The lifting mast of a stacking robot has two hollow columns, and each needs its upper end closed against concrete dust. A column is 200 x 100 mm outside with an 8 mm wall and 16 mm corner radii. On top stands a removable cap that anchors the lift belts. Its foot is 15 mm thick and has two 17.5 mm holes, 45 mm either side of the column's centre along the 200 mm side. The belts press the cap down with up to 17 kN a column. The cap must come off from above, because the mast is pushed up through the carriage without it. 24 lids are made a year.

Nobody can reach inside a closed column to hold a nut, so the lid itself must carry the thread. It is 20 mm thick, which gives an M16 screw 20 mm of thread after it has passed the cap's 15 mm foot.

The outline repeats the column, 200 x 100 mm with 16 mm corners, so that a weld all round seals the tube and nothing stands proud of the column's sides. The belts' 17 kN presses the cap onto the lid and on into the column's walls; the two screws only keep it in place.

The lid is laser cut from S355, the grade that suits a welded mast, and its two holes are tapped 90 mm apart. The threads are kept free of paint.

The model, in FreeCAD:

```python
"""Column lid."""

import FreeCAD as App
import Part
from FreeCAD import Vector

COLUMN = (200, 100, 8)  # a hollow section: width, height, wall
COLUMN_LID_T = 20
CAP_BOLT_X = 45
UP = Vector(0, 0, 1)
BOTH = (-1, 1)
w, h, wall = COLUMN
t = COLUMN_LID_T
holes = [(16, [(s * CAP_BOLT_X, 0) for s in BOTH])]
corner = 2 * wall

flat = Part.makeBox(w, h, t, Vector(-w / 2, -h / 2, 0))
upright = [e for e in flat.Edges if e.BoundBox.ZLength > t / 2]
flat = flat.makeFillet(corner, upright)
for d, places in holes:
    for x, y in places:
        flat = flat.cut(Part.makeCylinder(d / 2, t + 2, Vector(x, y, -1), UP))

result = flat
Part.show(result)
```
